This is the shell of a hoist column that houses a lifting chain and carries the hoist's gearmotor on its outer side. From the top of its base plate (230 x 700 mm, bolted at 180 x 650) and the middle of its 590 mm width, the hoist shaft's axis is 3,143 up and 125 to the rear, where the gearmotor sits on a pad, 270 mm square and 12 thick, that is welded on the outer side over the shell's opening, and its bolts on a 152 mm square are put in through the pad from inside; the lower sprocket turns on an M20 bolt 108 up on the same line, which needs 30 mm of adjustment and access from the rear, and a cable tray hangs on the rear by one M8 screw at 1,845, 40 from the column's inner side. A flat plate, 5 thick, 590 wide and 3,288 high, closes the inner side and brings in 4.3 kN m of bending from the lift; 30 are made a year.

A column that holds a chain wants to be a wide box, and no stock tube has this size. I fold a U from 4 mm S235, 3,288 mm long, with two bends, and let the flat plate close it by welding. The box has a section modulus of about 1.0 million mm³, so 4.3 kN m gives some 4 MPa, and more beside the openings. The 4 mm also gives the M4 threads of a hatch cover a full diameter of depth.

The laser cuts all openings before folding. A 200 mm square window at the shaft lets the gearmotor's bolts and their heads sit inside. An upright slot, 22 wide with 30 of travel, takes the lower sprocket's bolt. In the rear flange a 160 x 400 hatch, from 28 to 428 above the base, opens on that sprocket, with four tapped M4 holes round it. One 11 mm hole takes a rivet nut for the cable tray.

Without these five screw holes neither the hatch cover nor the cable tray could be fastened. The four M4 holes, drilled 3.3, are at 28 and 428 above the base and 90 to each side of the hatch's middle, and the 11 mm hole is at 1,845, 35 from the rear flange's free edge.

The part in OpenSCAD (millimetres):

```openscad
/*
Left column.

z = 0 is the top of the base plate and y = 0 the middle of the 590 width; the rear lies toward -y.
x runs outward from the machine's middle, so the shell stands at x = 870 to 1095.
*/

$fn = 96;
eps = 0.01;

SIDES = [-1, 1];
BEND_RADIUS = 1.25;  // inside, in sheet thicknesses
CLEARANCE_M20 = 22;
CHAIN_PITCH = 25.4;
BASE_TOP = 270;
COLUMN_X = [865, 1095];
COLUMN_Y = [2040, 2630];
COLUMN_TOP = 3585;
COLUMN_T = 4;
COLUMN_MID = [(COLUMN_X[0] + COLUMN_X[1]) / 2, (COLUMN_Y[0] + COLUMN_Y[1]) / 2];
HOIST_Y = 2460;
HOIST_Z = 3440;
HOIST_TEETH = 17;
HOIST_PITCHES = 256;
HOIST_TAKE_UP = 30;
HOIST_IDLER_Z = HOIST_Z - (HOIST_PITCHES - HOIST_TEETH) * CHAIN_PITCH / 2;
POST_PAD_T = 15;
POST_SOLE_T = 12;
FRAME_FOOT = BASE_TOP + POST_PAD_T + POST_SOLE_T;
COLUMN_FACE_T = 5;
COLUMN_LENGTH = COLUMN_TOP - FRAME_FOOT;
HATCH = [160, 400];  // in each column's back: for the lower sprocket, its jack screws, and the chain's nuts when the lift is down
HATCH_Z = 525;

REAR_Y = COLUMN_MID[1] - COLUMN_Y[1];  // the rear flange's outer face
M4_DRILL = 3.3;  // the hatch cover's four holes are then tapped M4
RIVET_NUT_HOLE = 11;  // for a rivet nut M8
TRAY_SCREW = [COLUMN_X[0] + 40, 1845];  // the cable tray's screw: x and z

module rounded_rectangle(size, r) {
    offset(r = r) offset(delta = -r) square(size, center = true);
}

// A channel, open toward -x.
module folded_section() {
    width = COLUMN_Y[1] - COLUMN_Y[0];
    open_x = COLUMN_X[0] + COLUMN_FACE_T;
    depth = COLUMN_X[1] - open_x;
    inside = BEND_RADIUS * COLUMN_T;

    intersection() {
        translate([open_x, -width / 2]) square([depth, width]);
        translate([open_x, 0]) difference() {
            rounded_rectangle([2 * depth, width], inside + COLUMN_T);
            rounded_rectangle([2 * (depth - COLUMN_T), width - 2 * COLUMN_T], inside);
        }
    }
}

// Cuts a YZ outline through the column's outer side.
module through_side(y, z) {
    translate([COLUMN_X[1] - COLUMN_T - eps, y, z])
        rotate([90, 0, 90])
            linear_extrude(COLUMN_T + 2 * eps) children();
}

// Cuts an XZ outline through the rear flange.
module through_rear(x, z) {
    translate([x, REAR_Y + COLUMN_T + eps, z])
        rotate([90, 0, 0])
            linear_extrude(COLUMN_T + 2 * eps) children();
}

module take_up_slot(travel, d) {
    hull()
        for (side = SIDES)
            translate([0, side * travel / 2]) circle(d = d);
}

module column_window(y, width, height) {
    through_side(y, HOIST_Z - FRAME_FOOT)
        rounded_rectangle([width, height], 10);
    through_side(y, HOIST_IDLER_Z - FRAME_FOOT)
        take_up_slot(HOIST_TAKE_UP, CLEARANCE_M20);
    through_rear(COLUMN_MID[0], HATCH_Z - FRAME_FOOT)
        rounded_rectangle(HATCH, 20);
}

module screw_holes() {
    for (i = SIDES, j = SIDES)
        through_rear(COLUMN_MID[0] + i * (HATCH[0] / 2 + 10), HATCH_Z - FRAME_FOOT + j * HATCH[1] / 2)
            circle(d = M4_DRILL);
    through_rear(TRAY_SCREW[0], TRAY_SCREW[1])
        circle(d = RIVET_NUT_HOLE);
}

difference() {
    linear_extrude(COLUMN_LENGTH) folded_section();
    column_window(COLUMN_MID[1] - HOIST_Y, 200, 200);
    screw_holes();
}
```
